- Job: the fork carrier of a forklift leans on two plastic pads as it slides sideways; this part carries the pads on the carriage.
- Datum: the carriage's mid-plane, and the height of the pads' middle.
- It stands on the front edges of two 20 mm steel plates, at 208 to 228 mm each side. The edges are flat from 38 mm below the datum to 29 mm above.
- Pads: 100 mm wide and 40 mm high, centred 240 mm each side, backs 25 mm ahead of those edges. Each has two M6 screws, 30 mm either side of its middle, that go 10 mm deep.
- Two hooks on the fork carrier pass 25 mm below the datum. They reach up behind this part to 5 mm below the datum, and slide between the plates.
- Load: up to 17 kN backward on one pad.
- 200 a year.

The hooks need a straight lower edge and a flat back to slide along, and the pads need a flat front. A plain bar gives all three. It is cut by laser from 25 mm S355 plate, which fills the distance to the pads, and is welded to the two plates' edges.

It is 600 mm long, so each pad is backed over its full width with 10 mm to spare. It reaches from 22 mm below the datum to 28 mm above. The hooks pass 3 mm under it and overlap its back by 17 mm, enough to catch it.

Each pad's middle lies only 22 mm outside the middle of its plate, so little bending arises: 17 kN × 22 mm / (50 × 25² / 6) = 72 MPa.

Four M6 holes are tapped from the front, 14 mm deep. They are blind, so the back stays smooth.

CAD program (CadQuery, mm):

```python
"""Pad bar, drawn lying on its back: x runs across the carriage, y up from the pads' middle, and z forward from the plates' edges."""

import cadquery as cq

PAD_Y = 240
PAD_SCREW = 30
PITCH = {3: 0.5, 4: 0.7, 5: 0.8, 6: 1, 8: 1.25, 10: 1.5, 12: 1.75, 16: 2}
SIDES = (-1, 1)


def tapped(body, d, depth, points):
    """A blind thread with its core hole three pitches deeper."""
    pitch = PITCH[d]
    return (
        body.pushPoints(points)
        .hole(d, depth)
        .pushPoints(points)
        .hole(round(d - pitch, 1), depth + 3 * pitch)
    )


PAD_BAR_T = 25
PAD_SCREWS = [(s * PAD_Y + k * PAD_SCREW, 0) for s in SIDES for k in SIDES]


def make_pad_bar():
    bar = (
        cq.Workplane("XY", origin=(-PAD_Y - 60, -22, 0))
        .box(2 * (PAD_Y + 60), 50, PAD_BAR_T, centered=False)
        .faces(">Z")
        .workplane(origin=(0, 0, PAD_BAR_T))
    )
    return tapped(bar, 6, 14, PAD_SCREWS)


result = make_pad_bar()
```
